- Needed: the sliding lower part of a table leg, four per table, 4,000 a year.
- It slides in a square steel leg with a 27.75 mm bore and 2 mm wall.
- Two 3/8-16 screws, 9.5 mm long under the head, pass through clear holes in the leg 25.4 and 50.8 mm above its lower end. They must pull the insert tight against that wall, at 8 N m each.
- Eleven heights, 25.4 mm apart. At the highest, at least 100 mm must remain in the leg.
- Datum for the foot: the insert's lower end. A pressed-in plug fills the first 16 mm; the foot's 7.9 mm stem stands on the axis up to 30.5 mm.
- Load: 860 N downwards.
- The exposed length gets scraped by shoes and wet mops, and must still slide years later.

Eleven heights with two screws need twelve holes in a row, at 25.4 mm pitch. The screws must pull, so the thread belongs in the insert itself.

I take 25.4 mm square S235 tube with a 3 mm wall. That holds 1.9 turns of thread, enough for the 4.2 kN that 8 N m gives; I estimate stripping at about 11 kN. The tube is sawn, drilled in a jig, tapped and chromed. Chrome is thin and hard, so it suits a sliding surface that shows.

The first hole is 31.75 mm up, clear of the plug. The stem still stands behind it, but the screw reaches only 4.5 mm past the wall and stops 1.2 mm short.

At 381 mm long, the insert keeps 120 mm in the leg at the highest setting. The holes are in one wall only, so the other three stay whole.

The part in CadQuery (millimetres):

```python
"""Leg insert."""

import cadquery as cq

IN = 25.4
INSERT, INSERT_R = 1 * IN, 3.2
INSERT_L, STEPS = 15 * IN, 12  # twelve tapped holes give eleven heights
INSERT_WALL = 3  # 11 gauge is tapped as it is, instead of a thinner wall with drawn collars
STEP = 1 * IN
FIRST_HOLE = 1.25 * IN
LOCK_D = 3 / 8 * IN

bore = (
    cq.Workplane("XY")
    .rect(INSERT - 2 * INSERT_WALL, INSERT - 2 * INSERT_WALL)
    .extrude(INSERT_L)
    .edges("|Z")
    .fillet(INSERT_R - INSERT_WALL)
)

holes = (
    cq.Workplane("XZ", origin=(0, INSERT / 2, 0))
    .pushPoints([(0, FIRST_HOLE + k * STEP) for k in range(STEPS)])
    .circle(LOCK_D / 2)
    .extrude(2 * INSERT_WALL)
)

result = (
    cq.Workplane("XY")
    .rect(INSERT, INSERT)
    .extrude(INSERT_L)
    .edges("|Z")
    .fillet(INSERT_R)
    .cut(bore)
    .cut(holes)
)
```
